Links the handle of a coil winder to its crank shaft. The user takes it off to drive the machine by belt. 5,000 a year.

- Shaft: 9.95 mm, with a flat 3.5 mm from its axis and 16.5 mm long. The inner end of the flat is the datum and the arm's stop.
- Handle: turns on a steel pin with an M6 thread, parallel to the shaft and 54 mm from it. The pin points outward.
- A pulley's outer face stands 11 mm outward of the datum. It fills the space from 44 mm off the shaft's axis, and the handle end sweeps past it.
- Gears turn from 2.85 mm inward of the datum.
- Load: 150 N on the handle, 8.1 N m at the shaft.
- Removal: one common screwdriver.
- Tools must open in two halves, without slides.
- Indoor use, damp or dry.

The arm must reach the shaft beside the gears, yet pass outside the pulley. It is therefore stepped: the eye's inner face lies 13.5 mm further out than the hub's and clears the pulley by 2.5 mm. Die-cast zinc gives this shape in one shot from a two-half tool, with 1.5° of draft.

The hub is 22 mm across and 14 mm long. Its D-shaped bore, broached to size, carries the torque on the shaft's flat. If the flat took it all, the peak pressure would be 3 × 8100 / (3.54² × 14) = 140 MPa, below zinc's yield of about 200 MPa. An M4 screw through the hub only stops the arm sliding off, so one screw frees it.

The arm narrows from 19 mm at the shaft to about 14 mm at the eye. A pocket in its inner face brings the 8 mm root down to 4.5 mm, because thick zinc tends to set with pores. The eye is 9.5 mm deep for the M6 thread.

The part in CadQuery (millimetres):

```python
"""Crank arm. The origin is on the shaft's axis at the hub's outer face, and z points inward: the brief's datum lies at z = 14."""

import cadquery as cq

M4 = 4
M6 = 6
BORE = 10
SHAFT = 9.95
FLAT = 3.5
THROW = 54
ARM_HUB = 22
ARM_HUB_L = 14
ARM_SCREW = 7
EYE_D, EYE_L, EYE_OFFSET = 17.5, 9.5, -9  # the eye passes the pulley by 2.5
ARM_W, ARM_T, ARM_KNEES, ARM_DRAFT = (19, 15), (8, 5.5), (14, 21, 46.5), 1.5
HOLLOW, HOLLOW_AT, HOLLOW_FLOOR = (11, 13), 17.5, 4.5  # cored from the arm's inner face


def arm_side():
    """The arm's cranked shape from the side; a corner (y, z, r) is rounded."""
    eye = EYE_OFFSET + EYE_L
    root, end = ARM_HUB_L - ARM_T[0], eye - ARM_T[1]
    corners = [
        (ARM_HUB, ARM_HUB_L),
        (-ARM_KNEES[0], ARM_HUB_L, 10),
        (-ARM_KNEES[2], eye, 3),
        (-THROW - EYE_D, eye),
        (-THROW - EYE_D, end),
        (-ARM_KNEES[2], end, 3),
        (-ARM_KNEES[1], root, 10),
        (ARM_HUB, root),
    ]
    side = cq.Workplane("YZ").polyline([c[:2] for c in corners]).close().extrude(ARM_HUB, both=True)
    for y, z, r in (c for c in corners if len(c) == 3):
        side = side.edges(cq.selectors.NearestToPointSelector((0, y, z))).fillet(r)
    return side


def boss(y, z, d, length):
    """A drafted round boss, rounded at its outer end."""
    return (
        cq.Workplane("XY", origin=(0, y, z + length))
        .circle(d / 2)
        .extrude(-length, taper=ARM_DRAFT)
        .faces("<Z")
        .edges()
        .fillet(1)
    )


def arm_casting():
    side = arm_side()
    hollow = (
        cq.Workplane("XY", origin=(0, -HOLLOW_AT, ARM_HUB_L))
        .placeSketch(cq.Sketch().rect(*HOLLOW).vertices().fillet(3))
        .extrude(EYE_OFFSET - ARM_HUB_L, taper=2 * ARM_DRAFT)
        .intersect(side.translate((0, 0, HOLLOW_FLOOR)))
    )
    return (
        cq.Workplane("XY", origin=(0, 0, ARM_HUB_L))
        .polyline([(-ARM_W[0] / 2, 0), (-ARM_W[1] / 2, -THROW), (ARM_W[1] / 2, -THROW), (ARM_W[0] / 2, 0)])
        .close()
        .extrude(EYE_OFFSET - ARM_HUB_L, taper=ARM_DRAFT)
        .intersect(side)
        .cut(hollow)
        .union(boss(0, 0, ARM_HUB, ARM_HUB_L))
        .union(boss(-THROW, EYE_OFFSET, EYE_D, EYE_L))
    )


def arm_bore():
    """The D-shaped bore for the shaft."""
    flat = FLAT + (BORE - SHAFT) / 2
    half = ((BORE / 2) ** 2 - flat**2) ** 0.5
    return (
        cq.Workplane("XY")
        .moveTo(-flat, -half)
        .threePointArc((BORE / 2, 0), (-flat, half))
        .close()
        .extrude(ARM_HUB_L)
    )


eye_hole = cq.Workplane("XY", origin=(0, -THROW, 0)).circle(M6 / 2).extrude(ARM_HUB, both=True)
screw_hole = cq.Workplane("YZ", origin=(0, 0, ARM_SCREW)).circle(M4 / 2).extrude(-ARM_HUB)

result = arm_casting().cut(arm_bore()).cut(eye_hole).cut(screw_hole)
```
